This plate closes the rear of a motor housing and guides the tail of the rotor shaft. Measure from the housing's rear face, rearward positive.

- Housing: 100 mm bore; four M5 threads on a 116 mm circle, at 45° and every 90°.
- Shaft: 20 mm, stepping down to 17 mm at −0.5 mm. A 17 × 30 × 7 bearing sits against the step.
- Brake: 76 mm across, seats at +8 mm. Its three M4 screws, on a 66 mm circle from 0°, reach 8 mm past its face. Torque 2 N m.
- A wave washer, 1.5 mm high when fitted, lies between brake and bearing and pushes with 45 N. The outer ring needs 0.3 mm of float forward.
- A 5 mm motor lead passes at 270°, 44 mm from the axis.

Behind the face there is room 156 mm across for 12 mm. It runs dry. Two a year.

The bearing has to slide, and the brake has to shut it in, so it goes in from the back. The seat is 30.02 mm wide and 8.8 mm deep: 7 for the bearing, 1.5 for the washer and 0.3 of float. It ends at a lip 3.2 mm thick. The lip's 25 mm bore covers the outer ring by 2.5 mm and clears the shaft by 2.5 mm.

The plate is 8 mm thick, which puts the brake at its station. A spigot of 99.94 mm, 4 mm long, centres it in the housing. Together they give 12 mm of metal for the brake's M4 threads, so all 8 mm of screw engage.

The loads are small, so 6061-T6 is enough. The plate is turned, with rim and bearing seat in one chucking and the spigot trued to the rim. A rim of 130 mm carries the four housing screws. The lead has an 8 mm hole outside the brake.

CAD program (build123d, mm):

```python
"""Motor end plate. It seats on z = 0, the housing's rear face. z points forward, into the housing, so the brief's rearward distances are negative here; angles are seen from the front. The bearing goes in from its back, and the brake shuts it in."""

from build123d import *

CLEAR = {3: 3.4, 4: 4.5, 5: 5.5, 6: 6.6, 8: 9, 10: 11}
LEAD_IN = 0.5
SLIP = 0.06  # off a spigot's diameter
HOUSING_ROOM_D = 100
END_PLATE_D, END_PLATE_T, END_PLATE_SPIGOT, END_PLATE_PCD, END_PLATE_LIP, LEAD_HOLE_D, LEAD_HOLE_R = 130, 8, 4, 116, 25, 8, 44
ROTOR_BEARING = (17, 30, 7)  # 6903
ROTOR_SEAT_D = ROTOR_BEARING[1] + 0.02  # G7: the shaft is located lengthwise at its front end, and this outer ring slides against a wave washer
WAVE_HIGH = 1.5
ROTOR_FLOAT = 0.3  # between the outer ring and the end plate's lip; the washer lies between the ring and the brake
END_PLATE_FLOOR = WAVE_HIGH + ROTOR_BEARING[2] + ROTOR_FLOAT - END_PLATE_T
BRAKE_PCD = 66


def turned(*steps):
    """Revolves a half section, given as corners (diameter, z) or (diameter, z, chamfer), about z."""
    with BuildSketch(Plane.XZ, mode=Mode.PRIVATE) as section:
        with BuildLine():
            Polyline(*[(s[0] / 2, s[1]) for s in steps], close=True)
        make_face()
        for d, z, size in [s for s in steps if len(s) == 3]:
            chamfer(section.vertices().sort_by_distance((d / 2, z, 0))[0], size)
    revolve(section.sketch.faces(), axis=Axis.Z)


with BuildPart() as plate:
    turned((ROTOR_SEAT_D, -END_PLATE_T, LEAD_IN), (END_PLATE_D, -END_PLATE_T, 1), (END_PLATE_D, 0), (HOUSING_ROOM_D - SLIP, 0), (HOUSING_ROOM_D - SLIP, END_PLATE_SPIGOT, LEAD_IN),
           (END_PLATE_LIP, END_PLATE_SPIGOT), (END_PLATE_LIP, END_PLATE_FLOOR), (ROTOR_SEAT_D, END_PLATE_FLOOR))
    with PolarLocations(END_PLATE_PCD / 2, 4, 45):
        Hole(CLEAR[5] / 2)
    with PolarLocations(BRAKE_PCD / 2, 3):
        Hole(4 / 2)  # M4
    with Locations((0, -LEAD_HOLE_R)):
        Hole(LEAD_HOLE_D / 2)

result = plate.part
```
